A survey drone needs a lid, lifted off by hand, over the camera bay in its back; it closes an opening 132 mm wide and 115 mm long with 7 mm corners, and continues the curved skin around it. Measured from the middle of the opening's front edge, four 6 x 3 mm magnets lie flush in a tray 58.5 mm to either side, 18 and 82 mm aft, with the skin about 26 mm above the front pair and 20 mm above the rear pair; an air scoop of 22 x 6 mm has to be fitted 106 mm aft, and an air inlet 32 mm wide, open ahead of the front edge so that a finger in it can lift the lid, runs on under the lid; over the first 2 mm behind that edge its side walls are notched to a little over 6 mm under the skin. Cruise at 18 m/s pulls on the lid with about 3 N, it sees sun and dust, and 30 are needed a year.

The lid has to match a doubly curved skin and reach down to four magnets, all in one light piece. At 30 a year I print it in nylon and paint it, since so few don't pay for a mould.

The outer face follows the skin, with a 0.4 mm gap all round so that it drops in without rubbing. The skin is 1.2 mm thick. A rim of the same thickness hangs 5 mm below the surface: it stiffens the edge and centres the lid, yet clears the notches in the inlet's walls, so air still passes beneath it.

Four 9 mm posts end on the tray's level. Each has a 6.1 mm pocket, 3 mm deep, for a glued magnet that meets its partner face to face. The magnets take the 3 N of suction, and the posts set the height. A 22.1 x 6.1 mm opening near the back takes the scoop.

The model, in CadQuery:

```python
"""Top cover, drawn where it sits in the aircraft: x = 0 is the middle, y runs aft with the opening's front edge at y = 108, and z runs up with the tray's top at z = 206."""

import math
import cadquery as cq

SEAM_X = 450  # the outer panels come off here
PART_Z = 184  # the body's chord plane, where its two shells meet
PLY = 3
BODY_ROWS = [
    (0, -277, 347, 62, 70, 32, 76, 70, 30, 14),
    (12, -277, 347, 62, 70, 32, 76, 70, 30, 11),
    (30, -273, 347, 59, 70, 30, 75, 70, 30, 1),
    (55, -259, 347, 51, 72, 24, 72, 72, 28, 0),
    (70, -238, 347, 45, 75, 20, 68, 75, 25, 0),
    (85, -201, 347, 40, 80, 16, 59, 80, 20, 0),
    (100, -149, 347, 37, 85, 13, 46, 85, 14, 0),
    (115, -95, 348, 35, 92, 8, 33, 92, 8, 0),
    (135, -55, 349, 34, 100, 3, 23, 100, 3, 0),
    (165, -34, 354, 33, 110, 1.5, 18, 110, 1.5, 0),
    (250, 0, 383, 31, 138, 1.5, 17, 138, 1.5, 0),
    (350, 41, 418, 29, 168, 1.5, 16, 168, 1.5, 0),
    (SEAM_X, 81, 447, 28, 195, 1.5, 15, 195, 1.5, 0),
]
CORNER_R = 7  # of the openings in the foam
SPAR_TOP = PART_Z + 16
RAIL_X = 66
DECK_Z = SPAR_TOP
TRAY_Z = DECK_Z + PLY
COVER_W, COVER_Y, COVER_T, COVER_GAP = 2 * RAIL_X, (108, 223), 1.2, 0.4
COVER_MAGNETS = [(s * 58.5, y) for y in (126, 190) for s in (1, -1)]
VENT_Y = 214
VENT_W = 22
VENT_L = 6
MAGNET_D, MAGNET_H, POST_D = 6, 3, 9


def row_at(rows, x):
    """The row at x, on curves that pass through the given rows and never overshoot them."""
    rates = [[(v - u) / (b[0] - a[0]) for u, v in zip(a, b)] for a, b in zip(rows, rows[1:])]
    slopes = [rates[0], *([2 * p * q / (p + q) if p * q > 0 else 0 for p, q in zip(a, b)] for a, b in zip(rates, rates[1:])), rates[-1]]
    k = min(sum(x >= r[0] for r in rows[1:]), len(rows) - 2)
    h = rows[k + 1][0] - rows[k][0]
    t = (x - rows[k][0]) / h
    return [(1 + 2 * t) * (1 - t) ** 2 * a + t * (1 - t) ** 2 * h * p + t * t * (3 - 2 * t) * b + t * t * (t - 1) * h * q for a, b, p, q in zip(rows[k], rows[k + 1], slopes[k], slopes[k + 1])]


def nose_curve(y, nose, peak):
    return math.sqrt(max(1 - (max(peak - y, 0) / (peak - nose)) ** 2.2, 0))


def depth(x, y):
    """How far the reflexed section stands above its chord."""
    _, nose, tail, full, peak, end, *_, ridge = row_at(BODY_ROWS, abs(x))
    if y < peak:
        return full * nose_curve(y, nose, peak)
    t = (y - peak) / (tail - peak)
    return end + (full - end) * (1 - 2.1 * t**2 + 1.1 * t**3) + ridge * t**4


def under(points, base):
    """The outline between a curve and the level base."""
    points = [cq.Vector(*p) for p in points]
    a, b = points[0], points[-1]
    corners = [b, cq.Vector(b.x, b.y, base), cq.Vector(a.x, a.y, base), a]
    curve = cq.Edge.makeSpline(points, parameters=list(range(len(points))))
    return cq.Wire.assembleEdges([curve, *(cq.Edge.makeLine(p, q) for p, q in zip(corners, corners[1:]))])


def patch(width, ys, offset=0.0):
    """The solid between the chord plane and a patch of the skin, moved outward by offset."""
    xs = [width * (k / 16 - 0.5) for k in range(17)]
    ys = [ys[0] + (ys[1] - ys[0]) * k / 10 for k in range(11)]
    sections = [under([(x, y, PART_Z + depth(x, y) + offset) for y in ys], PART_Z) for x in xs]
    return cq.Workplane(obj=cq.Solid.makeLoft(sections))


def rounded(width, ys, radius, low=0.0, high=500.0):
    """A prism on a rounded rectangle in plan, from ys[0] to ys[1]."""
    return (
        cq.Workplane("XY", origin=(0, sum(ys) / 2, low))
        .rect(width, ys[1] - ys[0])
        .extrude(high - low)
        .edges("|Z")
        .fillet(radius)
    )


def opening(play, low=0.0):
    return rounded(COVER_W - 2 * play, (COVER_Y[0] + play, COVER_Y[1] - play), CORNER_R - play, low)


post_z = TRAY_Z + PLY
width, ys = COVER_W + 8, (COVER_Y[0] - 4, COVER_Y[1] + 4)

# A thin piece of the skin with a rim round it and posts that end on the level post_z.
cover = patch(width, ys).intersect(opening(COVER_GAP, post_z))
posts = cq.Workplane("XY").pushPoints(COVER_MAGNETS).circle(POST_D / 2).extrude(500)
for sunk, inset in ((COVER_T, COVER_GAP + COVER_T), (5, -2)):
    cover = cover.cut(patch(width, ys, -sunk).intersect(opening(inset).cut(posts)))

magnet_pockets = (
    cq.Workplane("XY", origin=(0, 0, post_z))
    .pushPoints(COVER_MAGNETS)
    .circle(MAGNET_D / 2 + 0.05)
    .extrude(MAGNET_H)
)
vent = rounded(VENT_W + 0.1, (VENT_Y - VENT_L / 2 - 0.05, VENT_Y + VENT_L / 2 + 0.05), 2)

result = cover.cut(magnet_pockets).cut(vent)
```
